A robot's tool point is checked against a fixed tip on the wire cutter, and this part provides that tip. Heights are from the block's top face, where it stands.

- Mounting: an M5 thread, 10 deep, in the middle of a strip 9 wide. Its height and uprightness must repeat after removal, and it is tightened with a spanner.
- A slide nearby rises 7.7 above the face; the tip must stand well clear of it.
- A protective cap screws on over the tip. It has an M8 thread 8 deep and a hole drilled 13.3 deep.
- The cap's chain ends in a split eye, 0.8 thick with a 6.4 hole, which must stay on the pointer when the cap is off.
- No working load, only light touches. Spatter and damp air.

Repeatable height and uprightness come from a shoulder pulled down on the block, so the pointer is a single turned piece with an M5 stud, 8 mm long. A relief groove under the shoulder lets it seat fully. Stainless 303 turns cleanly and needs no coating that would blur the tip.

The body is 9.4 mm in diameter and 11 mm high, practically the width of the strip. Two flats, 8 mm apart, take the spanner.

Above it, a neck 6.2 mm in diameter and 2 mm long holds the chain's eye. The M8 thread over the neck is larger than the eye's hole, so the eye cannot slip off.

The thread ends 19 mm up, and a cone 6.6 mm long runs from there to a tip 0.4 mm across. At 25.6 mm the tip stands almost 18 mm above the slide and still clears the bottom of the cap's hole.

CAD program (build123d, mm):

```python
"""Teach pointer. The cap screws onto the M8 under its point; the chain's eye lies in the neck."""

from build123d import *

M5 = (5, 0.8, 4.2)
M8 = (8, 1.25, 6.8)
POINTER_D, POINTER_BODY_H, POINTER_FLATS, POINTER_FLAT_H, POINTER_H, POINTER_TIP_D = 9.4, 11, 8, 6, 25.6, 0.4
POINTER_NECK_D, POINTER_NECK_L, POINTER_CONE_L, POINTER_STUD_L, POINTER_RELIEF = 6.2, 2, 6.6, 8, (3.7, 1.6)
CAP_D = 12.4


def half_section(points):
    """A closed (radius, z) outline, to revolve about Z."""
    with BuildSketch(Plane.XZ) as sketch:
        Polygon(*points, align=None)
    return sketch.sketch


def groove_section(groove, open_d):
    """A groove of (diameter, start, width) that opens at open_d."""
    d, z, w = groove
    return half_section([(d / 2, z), (open_d / 2, z), (open_d / 2, z + w), (d / 2, z + w)])


POINTER_STUD = [(M5[0] / 2 - 0.6, -POINTER_STUD_L), (M5[0] / 2, 0.6 - POINTER_STUD_L), (M5[0] / 2, 0), (POINTER_D / 2 - 0.3, 0), (POINTER_D / 2, 0.3)]
POINTER_TOP = [(POINTER_D / 2, POINTER_BODY_H - 0.3), (POINTER_D / 2 - 0.3, POINTER_BODY_H), (M8[0] / 2, POINTER_BODY_H),
               (M8[0] / 2, POINTER_H - POINTER_CONE_L), (POINTER_TIP_D / 2, POINTER_H)]
POINTER_GROOVES = [(POINTER_NECK_D, POINTER_BODY_H, POINTER_NECK_L), (POINTER_RELIEF[0], -POINTER_RELIEF[1], POINTER_RELIEF[1])]

with BuildPart() as part:
    revolve(half_section([(0, -POINTER_STUD_L), *POINTER_STUD, *POINTER_TOP, (0, POINTER_H)]), Axis.Z)
    for groove in POINTER_GROOVES:
        revolve(groove_section(groove, CAP_D), Axis.Z, mode=Mode.SUBTRACT)
    with PolarLocations(POINTER_FLATS / 2, 2):
        Box(CAP_D, CAP_D, POINTER_FLAT_H, align=(Align.MIN, Align.CENTER, Align.MIN), mode=Mode.SUBTRACT)

result = part.part
```
